Each upper door of a kitchen cabinet is a shallow sheet-metal pan behind glass. A magnetic latch in the cabinet holds a steel strike on the door, and a sensor beside it checks for a magnet. The sheet is too far from the latch for either, so a part on the door must carry both.

From the strike's centre:
- The strike is a disc 15 mm across, glued on. Its seat lies 12.5 mm behind the door's sheet.
- The magnet is 10 mm across and 4 mm thick. It sits 40 mm toward the hinge, flush with the strike's seat.
- The pan's bent lower edge, with its corner radius, ends 10 mm below.
- No fastener may show through the glass.
- Shutting the door presses on it with 50 N.

There is a left and a right door; one part for both is wanted. 100 a year.

This is a spacer block with one pocket. It is sintered in PA12, since 100 a year are too few for a mould. It is glued to the sheet, so nothing shows in front.

The 12.5 mm thickness puts the strike where the latch expects it. The pad is 58 × 18 mm: 9 mm round the centres of strike and magnet, which gives the 15 mm strike a full seat. Its lower edge stays 1 mm clear of the pan's bend. The glued face is about 1,000 mm², so 50 N presses on it with 0.05 MPa on average. The strike sits 20 mm off the middle of the 58 mm length, which multiplies this by 1 + 6 × 20 / 58, to about 0.15 MPa at the strike's end, and pulls at the magnet's end with about 0.05 MPa. Both are little for an epoxy glue.

The magnet's pocket is 10.3 mm across and 4 mm deep, so the magnet ends flush and has a little room for glue. Nylon doesn't disturb its field.

The outline is symmetrical about the line through strike and magnet. Turned half round, the pad puts the magnet on the other side, so left and right doors share it. The corners have 4 mm radii.

The model, in CadQuery:

```python
"""Latch pad. Carries an upper door's strike, at the origin, and the magnet for its switch."""

import cadquery as cq

UPPER_DEPTH = 335
SKIN = 1.5
GLASS = 4
UPPER_FRONT = -313
LATCH_GAP = 4
UPPER_LATCH = (90, 1268)
DOOR_SWITCH_X = 130
PAD_HALF = 9
MAGNET_D = 10
MAGNET_T = 4

PAD_T = UPPER_FRONT - LATCH_GAP - (GLASS + SKIN - UPPER_DEPTH)

magnet = DOOR_SWITCH_X - UPPER_LATCH[0]
pad = (
    cq.Workplane("XY")
    .moveTo(magnet / 2, 0)
    .rect(magnet + 2 * PAD_HALF, 2 * PAD_HALF)
    .extrude(-PAD_T)
    .edges("|Z")
    .fillet(4)
    .moveTo(magnet, 0)
    .circle((MAGNET_D + 0.3) / 2)
    .cutBlind(-MAGNET_T)
)

result = pad
```
